Where the coils of a three-phase stator cross outside the core, different phases lie against each other in two tiers. We need a barrier between the tiers.

The coil head is a ring round the motor's axis, from radius 42 to 56 mm. It reaches from 4 to 28 mm beyond the core's end face, and the tiers meet at radius 49. Near the core the wires come out of slots that span radii 41 to 53, so they cross the meeting line there.

The voltage between phases is 380 V, the temperature up to 120 °C. The barrier is slipped in from the end before the head is laced and varnished. It must not stand out beyond the head. One goes at each end: 100,000 a year.

The barrier has to slip between two packed layers of wire, so it must be thin, smooth and a little stiff. Polyester film of 0.25 mm suits. The peak between phases is 537 V, about 2.1 kV/mm through the film.

The shape is a plain band of 98 mm mean diameter, which puts it on the meeting line at radius 49. It is cut as a strip and bent round, so there is almost no waste.

The band is 308 mm round. A strip of that length would only butt, and a gap at the seam would leave nothing but the wires' enamel between the phases. So the strip is 320 mm long, and its ends lap by 12 mm. There the film lies double, 0.5 mm thick in all.

Its width of 19 mm comes from both ends. The outer edge lies flush with the coil head at 28 mm. The inner edge stops 9 mm from the core, because nearer in the wires leaving the slots cross radius 49 and would crumple the film.

It needs no fixing of its own: the lacing squeezes the tiers onto it and the varnish bonds it.

The part in OpenSCAD (millimetres):

```openscad
// Phase separator. A band between the two tiers of a coil head, where the phases cross.
// z = 0 is one edge of the band, not the core's end face; either edge may face the core.

$fn = 360;

liner_t = 0.25;
head_in = 42;
head_out = 56;
separator_d = head_in + head_out;
separator_l = 19;
separator_lap = 12;  // the strip's ends lie over each other so far

eps = 0.01;

bore = separator_d - liner_t;
outside = separator_d + liner_t;
height = separator_l;

difference() {
    union() {
        cylinder(d = outside, h = height);
        intersection() {  // the outer end of the lap, drawn in one with the inner, as the varnish bonds them
            cylinder(d = outside + 2 * liner_t, h = height);
            translate([0, -separator_lap / 2, 0])
                cube([outside, separator_lap, height]);
        }
    }
    translate([0, 0, -eps])
        cylinder(d = bore, h = height + 2 * eps);
}
```
